- Job: a short building block that stands out sideways from a toy car's side rail and carries the end of a fender strut.
- Datum: centre of the outer end face, z toward the rail. The rail's face is at z = 15.
- At the rail end a separate peg is pressed in. It has a square shank, 2.89 mm across and 8 mm long, and under its neck a cross with arms 9.6 mm long, 1.4 mm wide and 0.8 mm thick, turned 45° to the shank's sides. The cross must lie sunk.
- On top, at z = 7.5, sits a wedge with a peg: 4.16 mm head, 2.9 mm neck, 2.8 mm high.
- Learners reuse the block, so every other free face must take such a peg too, on a 15 mm grid. Its grooves must also take the kit's 4 mm axles.
- Load: hand forces only; none of the car's weight. Dry classroom.
- 20,000 a year.

The grid makes it a 15 mm cube. Four side grooves and one across the outer end take pegs on every free face. Each has a 4.1 mm core, 0.06 mm tighter than the peg head, so friction holds.

The difficulty is fitting the shank between the grooves. To take an axle they reach 4.45 mm deep, leaving a core 6.1 mm across. The 2.8 mm square socket keeps 1.65 mm of wall on each side, and at 8.5 mm deep it stops 2 mm short of the end groove. The cross seat runs diagonally: laid square, its arms would break into the grooves.

PA6 is tough enough to hold a shank pressed in with 0.09 mm interference without splitting. In the injection mould the side grooves are drawn lengthwise, and a slide forms the one across the end. Edges are broken by 0.3 mm.

The part in FreeCAD (millimetres):

```python
"""Block 15."""

import math

import FreeCAD as App
import Part
from FreeCAD import Vector

GRID = 15
HALF = GRID / 2
EDGE = 0.3  # broken edges of the blocks
GROOVE_D, GROOVE_MOUTH, GROOVE_CENTRE = 4.1, 3, 2.4  # round core, its mouth, depth of its centre
SHANK = 2.8
CROSS_L, CROSS_W, CROSS_T = 9.6, 1.4, 0.8  # the cross under its neck lies sunk in the block, and sets its height
SLIP = 0.12  # play of the peg's cross in its seat
X, Y, Z = Vector(1, 0, 0), Vector(0, 1, 0), Vector(0, 0, 1)


def seat(origin, z=Z, x=X):
    """The place whose z and x axes point these ways."""
    return App.Placement(origin, App.Rotation(x, z.cross(x), z, "ZXY"))


def groove(length):
    """The room of an undercut groove along x, below a face at z = 0."""
    start = -length / 2
    radius = GROOVE_D / 2
    side = GROOVE_MOUTH / 2
    neck = -GROOVE_CENTRE + math.sqrt(radius**2 - side**2)
    a = Vector(start, -side, 0)
    b = Vector(start, -side, neck)
    bottom = Vector(start, 0, -GROOVE_CENTRE - radius)
    c = Vector(start, side, neck)
    d = Vector(start, side, 0)
    profile = Part.Wire([
        Part.LineSegment(a, b).toShape(),
        Part.Arc(b, bottom, c).toShape(),
        Part.LineSegment(c, d).toShape(),
        Part.LineSegment(d, a).toShape(),
    ])
    return Part.Face(profile).extrude(Vector(length, 0, 0))


def block_grooves(length, ways=(X, Y, -X, -Y)):
    return [
        groove(length).transformed(seat(way * HALF + Z * (length / 2), way, Z).toMatrix())
        for way in ways
    ]


def end_groove():
    return groove(GRID).transformed(seat(Vector(0, 0, 0), -Z).toMatrix())


def peg_cross(play=0, turn=0):
    """The cross below z = 0, with its arms along x and y unless it is turned."""
    l, w = CROSS_L + play, CROSS_W + play
    arm = Part.makeBox(l, w, CROSS_T, Vector(-l / 2, -w / 2, -CROSS_T))
    arms = [arm.rotated(Vector(0, 0, 0), Z, angle) for angle in (turn, turn + 90)]
    return arms[0].fuse(arms[1]).removeSplitter()


def cross_seat(length):
    return peg_cross(SLIP, 45).translated(Vector(0, 0, length))


length = GRID

block = Part.makeBox(GRID, GRID, length, Vector(-HALF, -HALF, 0))
block = block.makeChamfer(EDGE, block.Edges)
block = block.cut([*block_grooves(length), end_groove(), cross_seat(length)])
block = block.cut(Part.makeBox(SHANK, SHANK, length - 6.5, Vector(-SHANK / 2, -SHANK / 2, 6.5)))

result = block.removeSplitter()
Part.show(result)
```
